An outdoor resistor cabinet stands on its two end walls, and this is one of them; 300 are needed a year. Measured up from the pad, and sideways from the wall's middle, it meets two 5/8 in anchors at ±305, 38 mm in from its outer face; a floor on M8 square-neck bolts at height 187 (0 and ±228); and a roof at 965 with M12 eyebolts at ±330, 24.5 mm in, which lift 750 N each through a member bolted to the wall's edges. Along both edges, 19 mm in from the outer face, come rails whose faces lie at ±404.5 (M8 square-neck, 161 and 233), a cover (M6 screws at 272 and 590, M6 stud at 908), a vent strip (M8, 942) and, on one edge, a 1/2 in earth bolt at 80 and an M6 stud for an earth jumper at 300; a second such stud hangs from the middle of the top, 24.5 mm in; hot air must leave above 916, behind the roof's lip, past a 12.5 mm probe.

Wall, legs and foot can be one sheet, which saves joints that would rust and need squaring. I cut it by laser from 2 mm galvanised steel, bend it and powder coat it; 300 a year don't pay for a press tool.

The side flanges are 38 mm legs, so fixings at 19 mm sit on their centreline. The foot is 76 mm deep and puts the anchors in its middle, in 17.5 mm holes. The top flange is 56 mm. Its eyebolt holes are 16 mm, which takes up the scatter of the bends.

Square 9 mm holes hold the necks of the rail and floor bolts, so one spanner is enough. The cover's holes take clinch nuts and studs, since 2 mm is thin for a thread. The earth studs are clinched too, in 6 mm holes; the leg is masked from the powder where the earth bolt and the lower stud's lug sit.

Twenty slots of 50 x 10 mm, in two rows centred at 942, let the air out; the lowest edge is at 930, above the lip's edge. Round reliefs at the corners keep the bends from tearing.

The part in CadQuery (millimetres):

```python
"""End pan. Lies on its outer face, with y up the enclosure."""

import math

import cadquery as cq

WIDTH, DEPTH, HEIGHT = 1219, 813, 965
SHEET = 2  # every bend has an inside radius of one thickness
KNEE = 2 * SHEET
RELIEF = 1.5
CORNER_GAP = 0.3
LEG, FOOT = 38, 76
PAN_TOP = 56
RAIL_Z = 197
RAIL_BOLTS = 72
LEG_X = WIDTH / 2 - LEG / 2
RAIL_SPOTS = [(x, RAIL_Z + z) for x in (-LEG_X, LEG_X) for z in (-RAIL_BOLTS / 2, RAIL_BOLTS / 2)]
FLOOR_BOLT_Z, FLOOR_BOLT_Y = 187, (-228, 0, 228)
COVER_SCREW_Z, COVER_SCREW_PITCH = 272, 318
COVER_SPOTS = [(x, COVER_SCREW_Z + k * COVER_SCREW_PITCH) for x in (-LEG_X, LEG_X) for k in range(2)]
HANG_SPOTS = [(x, COVER_SCREW_Z + 2 * COVER_SCREW_PITCH) for x in (-LEG_X, LEG_X)]  # studs on which a cover hangs
VENT_Z = 942
SLOT_L, SLOT_W = 50, 10  # too narrow for a finger
VENT_PITCH = (56, 14)
PAN_VENTS = 10
BOND_D, BOND_Z = 14.3, 80  # earth bond for a 1/2 in bolt, on a land that is left bare
LEG_EARTH_Z = 300
ANCHOR_D, ANCHOR_Y = 17.5, 305  # for 5/8 in anchors
EYE_X, EYE_Y = 585, 330
PAN_EYE_HOLE = 16
NECK_HOLE = 9
M8_HOLE = 9
CLINCH_HOLE = 8.7
STUD_HOLE = 6


def flange(side, reach, length, height, ears=0, t=SHEET):
    """A bend and its flange for a base on z = 0; the outer face stands at `reach` toward `side` degrees."""
    x, z = reach - 2 * t, 2 * t
    s = math.sqrt(0.5)
    bend = (
        cq.Workplane("XZ")
        .moveTo(x, 0)
        .threePointArc((x + 2 * t * s, z - 2 * t * s), (reach, z))
        .lineTo(reach - t, z)
        .threePointArc((x + t * s, z - t * s), (x, t))
        .close()
        .extrude(length / 2, both=True)
    )
    upright = (
        cq.Workplane("XY")
        .box(t, length + 2 * ears, height - 2 * t, centered=(True, True, False))
        .translate((reach - t / 2, 0, 2 * t))
    )
    return bend.union(upright).rotate((0, 0, 0), (0, 0, 1), side)


def tray(length, width, heights):
    """Four flanges toward +x, +y, -x and -y, with relieved corners."""
    flat = (length - 2 * KNEE, width - 2 * KNEE)
    reliefs = cq.Workplane("XY").rect(*flat, forConstruction=True).vertices().circle(RELIEF).extrude(SHEET)
    body = cq.Workplane("XY").rect(*flat).extrude(SHEET).cut(reliefs)
    for side, height, across, along in zip(range(0, 360, 90), heights, (length, width) * 2, (width, length) * 2):
        body = body.union(
            flange(side, across / 2, along - 2 * (KNEE + RELIEF), height, RELIEF + SHEET - CORNER_GAP)
        )
    return body


pan = tray(DEPTH, HEIGHT, (LEG, PAN_TOP, LEG, FOOT)).translate((0, HEIGHT / 2, 0))

floor_holes = (
    cq.Workplane("XY")
    .pushPoints([(y, FLOOR_BOLT_Z) for y in FLOOR_BOLT_Y])
    .rect(NECK_HOLE, NECK_HOLE)
    .extrude(SHEET)
)
vents = (
    cq.Workplane("XY", origin=(0, VENT_Z, 0))
    .rarray(*VENT_PITCH, PAN_VENTS, 2)
    .slot2D(SLOT_L, SLOT_W)
    .extrude(SHEET)
)
pan = pan.cut(floor_holes).cut(vents)

side_holes = (
    cq.Workplane("YZ")
    .pushPoints([(z, LEG / 2) for x, z in RAIL_SPOTS if x > 0])
    .rect(NECK_HOLE, NECK_HOLE)
    .pushPoints([(VENT_Z, LEG / 2)])
    .circle(M8_HOLE / 2)
    .pushPoints([(z, LEG / 2) for x, z in COVER_SPOTS if x > 0])
    .circle(CLINCH_HOLE / 2)
    .pushPoints([(z, LEG / 2) for x, z in HANG_SPOTS if x > 0])
    .circle(STUD_HOLE / 2)
    .extrude(DEPTH, both=True)
)
earth_holes = (
    cq.Workplane("YZ")
    .pushPoints([(BOND_Z, LEG / 2)])
    .circle(BOND_D / 2)
    .pushPoints([(LEG_EARTH_Z, LEG / 2)])
    .circle(STUD_HOLE / 2)
    .extrude(DEPTH)
)
pan = pan.cut(side_holes).cut(earth_holes)

anchor_holes = (
    cq.Workplane("XZ")
    .pushPoints([(-ANCHOR_Y, FOOT / 2), (ANCHOR_Y, FOOT / 2)])
    .circle(ANCHOR_D / 2)
    .extrude(-SHEET)
)
top_holes = (
    cq.Workplane("XZ", origin=(0, HEIGHT, WIDTH / 2 - EYE_X))
    .circle(STUD_HOLE / 2)
    .pushPoints([(-EYE_Y, 0), (EYE_Y, 0)])
    .circle(PAN_EYE_HOLE / 2)
    .extrude(SHEET)
)
pan = pan.cut(anchor_holes).cut(top_holes)

result = pan
```
